The gripper's two air hoses and its sensor cable wear out first. They should part behind the robot's elbow, so that a fitter can draw them out alone. Please design the panel for the three couplings.

It goes on the flat rear face of an aluminium gear case. Datum is the centre of the cable passage in that face. Two M6 threads, 12 deep, lie 50 mm below it, 22 and 50 mm to the right. The couplings are bulkhead fittings with an M12×1 thread, a 17 mm hexagon and an 18 mm nut. Supply lines come from below; the tool's lines leave upward and turn into the passage.

A fitter pushes on a coupling with perhaps 50 N. Plastic dust and the odd knock are normal here. We build 1,500 robots a year.

Lines that arrive from below and leave upward want a level shelf. One right-angle bend in 3 mm S355 sheet gives it: laser-cut, folded, deburred and painted.

The upright flange has two 6.6 mm holes 28 mm apart for the case's threads. The shelf's upper face lies 15 mm below the screws and its underside 18 mm, and it reaches 94 mm out from the case.

The three holes are 12.3 mm, for M12 threads. They stand 24 mm apart, since an 18 mm nut measures 20.8 mm over its corners and a spanner's edge must pass between. Two holes lie 81 mm from the case and one 57 mm.

A push of 50 N on the outer pair bends the 48 mm wide sheet with 50 × 81/(48 × 3²/6) = 56 MPa, so it needs no rib. All outer corners are rounded to 5 mm.

The part in build123d (millimetres):

```python
"""Union bracket.

The origin lies on the case's face, midway between the two screws: 50 mm below the centre of the cable passage and 36 mm to its right.
x points down, y to the right and z out of the case.
"""

import math
from collections import namedtuple
from build123d import *

STOCK = 3
LEAD_IN = 0.4
BRACKET_PITCH = 28
UNIONS = [(70, 12), (94, 12), (94, -12)]


def way(side):
    return Vector(*[(1 if side[0] == "+" else -1) * (axis == side[1]) for axis in "XYZ"])


def spot(side, level, at=(0, 0)):
    place = list(at[:2])
    place.insert("XYZ".index(side[1]), level)
    return Vector(*place)


def seat(side, level, at=(0, 0), turn=0):
    """A frame on a face, its z out of the face, its x along the first of the two other axes."""
    return Location(Plane(spot(side, level, at), spot(side, 0, (1, 0)), way(side))) * Rot(0, 0, turn)


def polar(r, angle, centre=(0, 0)):
    return centre[0] + r * math.cos(math.radians(angle)), centre[1] + r * math.sin(math.radians(angle))


def oblong(a0, a1, b0, b1, r=0):
    return [(a0, b0, r), (a1, b0, r), (a1, b1, r), (a0, b1, r)]


def rounded(corners):
    """For each corner (a, b, radius) of a polygon: start, middle and end of its arc, and the radius, negative where it turns right."""
    arcs = []
    for k, corner in enumerate(corners):
        here, r = Vector(*corner[:2]), corner[2] if len(corner) > 2 else 0
        back, on = ((Vector(*corners[(k + step) % len(corners)][:2]) - here).normalized() for step in (-1, 1))
        half = math.radians(back.get_angle(on)) / 2
        points = [here + back * (r / math.tan(half)), here + (back + on).normalized() * (r / math.sin(half) - r), here + on * (r / math.tan(half))] if r else [here] * 3
        arcs.append((*[(p.X, p.Y) for p in points], math.copysign(r, on.cross(back).Z)))
    return arcs


def sketch(side, level, corners):
    """A polygon with rounded corners on a side, facing outward."""
    arcs, edges = [[spot(side, level, p) for p in arc[:3]] for arc in rounded(corners)], []
    for (start, middle, end), (following, _, _) in zip(arcs, arcs[1:] + arcs[:1]):
        if (end - start).length > 1e-6:
            edges.append(Edge.make_three_point_arc(start, middle, end))
        if (following - end).length > 1e-6:
            edges.append(Edge.make_line(end, following))
    face = Face(Wire(edges))
    return face if face.normal_at().dot(way(side)) > 0 else sketch(side, level, corners[::-1])


def prism(axis, start, end, corners):
    return Solid.extrude(sketch("+" + axis, start, corners), way("+" + axis) * (end - start))


def rod(axis, start, end, d, at=(0, 0)):
    return Solid.make_cylinder(d / 2, abs(end - start), Plane(seat("+" + axis, min(start, end), at)))


Flat = namedtuple("Flat", "what side level box cutter rise root", defaults=(63, STOCK, 0))  # box: a0, a1, b0, b1 that the cutter sweeps; rise: metal above the face; root: its corner radius
Bore = namedtuple("Bore", "what side level floor d spots fit cored", defaults=(False, 0))
Pocket = namedtuple("Pocket", "what side level floor corners")
PITCH = {2.5: 0.45, 3: 0.5, 4: 0.7, 5: 0.8, 6: 1, 8: 1.25, 10: 1.5, 12: 1.75, 16: 2, 20: 1.5}  # ISO coarse; M20 x 1.5 for glands
FINE_PITCH = {8: 1, 10: 1, 12: 1, 16: 1.5}  # DIN 908 plugs, grease nipples, panel fittings and the sight glass
DRILL_POINT = 140


def pitch_of(holes):
    return (FINE_PITCH if holes.fine else PITCH)[holes.d]


def drilled(holes):
    """Diameter and full depth of the drill for these holes."""
    if holes.kind == "tap":
        return round(holes.d - pitch_of(holes) + 0.01, 1), holes.depth + (3.6 if holes.through else 2) * pitch_of(holes)
    if holes.kind == "ream":
        return round(holes.d - 0.2, 1), holes.depth + 1.5
    return holes.d, holes.depth + (0.5 if holes.kind == "drill" else 0)


def cutters(cut):
    axis, out = cut.side[1], 1 if cut.side[0] == "+" else -1
    if isinstance(cut, Flat):
        sweep = prism(axis, cut.level, cut.level + out * (cut.rise + 1), oblong(*cut.box, cut.cutter / 2))
        return [sweep.fillet(cut.root, sweep.faces().sort_by(Axis((0, 0, 0), way(cut.side)))[0].edges()) if cut.root else sweep]
    if isinstance(cut, Pocket):
        return [prism(axis, cut.floor, cut.level + out, cut.corners)]
    if isinstance(cut, Bore):
        depth, r, lead = abs(cut.level - cut.floor), cut.d / 2, LEAD_IN * cut.fit
        section = [(0, -depth), (r, -depth), *[(r, -lead), (r + lead, 0)] * cut.fit, (r + lead, 1), (0, 1)]
    elif cut.kind == "spotface":
        section = oblong(0, cut.d / 2, 0, cut.depth)
    else:
        d, depth = drilled(cut)
        full = cut.depth + 2 * pitch_of(cut) if cut.through else cut.depth
        section = [(0, -depth - d / 2 / math.tan(math.radians(DRILL_POINT / 2))), (d / 2, -depth), *[(d / 2, -full), (cut.d / 2, -full)] * (d < cut.d), (cut.d / 2, 1), (0, 1)]
    tool = Solid.revolve(sketch("+Y", 0, section), 360, Axis.Z)
    return [tool.moved(seat(cut.side, cut.level, at)) for at in cut.spots]


def machine(cuts, frame=Location()):
    """Cuts the listed features, one after another, from the part that is being built."""
    for cut in cuts:
        add([tool.moved(frame) for tool in cutters(cut)], mode=Mode.SUBTRACT, clean=False)


def bracket_screws(at, turn):
    """The two screws of a harness bracket that stands at a place and points along turn."""
    return [polar(BRACKET_PITCH / 2, turn + side, at) for side in (90, -90)]


ORIGIN = (0, 0)
Sheet = namedtuple("Sheet", "t outline holes windows bends cuts", defaults=((), (), (), ()))
K_FACTOR = 0.38


def allowance(t, angle):
    return math.radians(abs(angle)) * t * (1 + K_FACTOR)


def leg(sheet, count):
    """Where the flat lies after so many bends."""
    frame = Location()
    for x, angle in sheet.bends[:count]:
        centre = 2 * sheet.t if angle > 0 else -sheet.t
        frame = frame * Pos(x, 0, centre) * Rot(0, -angle, 0) * Pos(-x - allowance(sheet.t, angle), 0, -centre)
    return frame


def folded(sheet):
    with BuildPart() as flat:
        extrude(sketch("+Z", 0, sheet.outline), sheet.t)
        for cutout in [rod("Z", -1, sheet.t + 1, d, (x, y)) for x, y, d in sheet.holes] + [prism("Z", -1, sheet.t + 1, window) for window in sheet.windows]:
            add(cutout, mode=Mode.SUBTRACT)
        machine(sheet.cuts)
    if not sheet.bends:
        return flat.part
    starts, ends = [-999] + [x + allowance(sheet.t, angle) for x, angle in sheet.bends], [x for x, _ in sheet.bends] + [999]
    with BuildPart() as part:
        for k, (start, end) in enumerate(zip(starts, ends)):
            strip = (flat.part & prism("Z", -1, sheet.t + 1, oblong(start, end, -999, 999))).solid()
            add(strip.moved(leg(sheet, k)))
            for x, angle in sheet.bends[k:k + 1]:
                hinge = Axis((x, 0, 2 * sheet.t if angle > 0 else -sheet.t), (0, -angle, 0))
                add(Solid.revolve(strip.faces().sort_by(Axis.X)[-1], abs(angle), hinge).moved(leg(sheet, k)))
    return part.part


def sized(d, spots):
    return [(*at, d) for at in spots]


BRACKET_HOLES = sized(6.6, bracket_screws(ORIGIN, 0))
UNION_BRACKET = Sheet(3, oblong(-9, 107, -24, 24, 5), BRACKET_HOLES + sized(12.3, UNIONS), bends=[(12, 90)])

result = folded(UNION_BRACKET)
```
